Eighty of these sheets make the 40 mm long iron core of a servo motor's rotor. With 10,000 motors a year, 800,000 are needed.

The sheet has to:
- grip a ground shaft of 16.03 mm and pass on its share of 3.8 N m, about 0.05 N m;
- seat ten magnets at even pitch, each 32.5° wide with an inner radius of 14.53 mm, of which 0.03 mm is for adhesive;
- set the magnets' angle during bonding, without jigs;
- carry the flux from each magnet to its neighbours, at about 1 T under the magnets;
- serve both halves of the core, which are turned 3° from each other.

The flux and the quantity both point to M400-50A strip, stamped in a progressive die. At 0.5 mm, eighty sheets give the 40 mm. Bonding varnish on the strip joins them into a core.

The outside is 29 mm, which leaves the 0.03 mm for adhesive. The bore is 16 mm, so the shaft's extra 0.03 mm becomes the press fit. Between them lie 6.5 mm of iron. Half a magnet's flux, about 4.1 mm wide at 1 T, returns through that at 0.6 T, well below saturation.

Ten ribs, 0.7 mm wide and 0.5 mm high, stand between the magnets. The free space there is 3.5° at 14.53 mm, or 0.89 mm, so each magnet has about 0.1 mm of play a side. The ribs stay low to keep them from short-circuiting neighbouring poles.

The round bore has no key, so the same sheet serves both halves at any angle.

The model, in CadQuery:

```python
"""Rotor lamination."""

import cadquery as cq

SHEET_T = 0.5
POLES = 10
CORE_D = 29
CORE_BORE = 16
CORE_RIB_W, CORE_RIB_H = 0.7, 0.5

ribs = (
    cq.Workplane("XY")
    .polarArray(CORE_D / 2, 180 / POLES, 360, POLES)
    .rect(2 * CORE_RIB_H, CORE_RIB_W)
    .extrude(SHEET_T)
    .edges("|Z")
    .fillet(0.25)
)

sheet = (
    cq.Workplane("XY")
    .circle(CORE_D / 2)
    .circle(CORE_BORE / 2)
    .extrude(SHEET_T)
    .union(ribs)
)

result = sheet
```
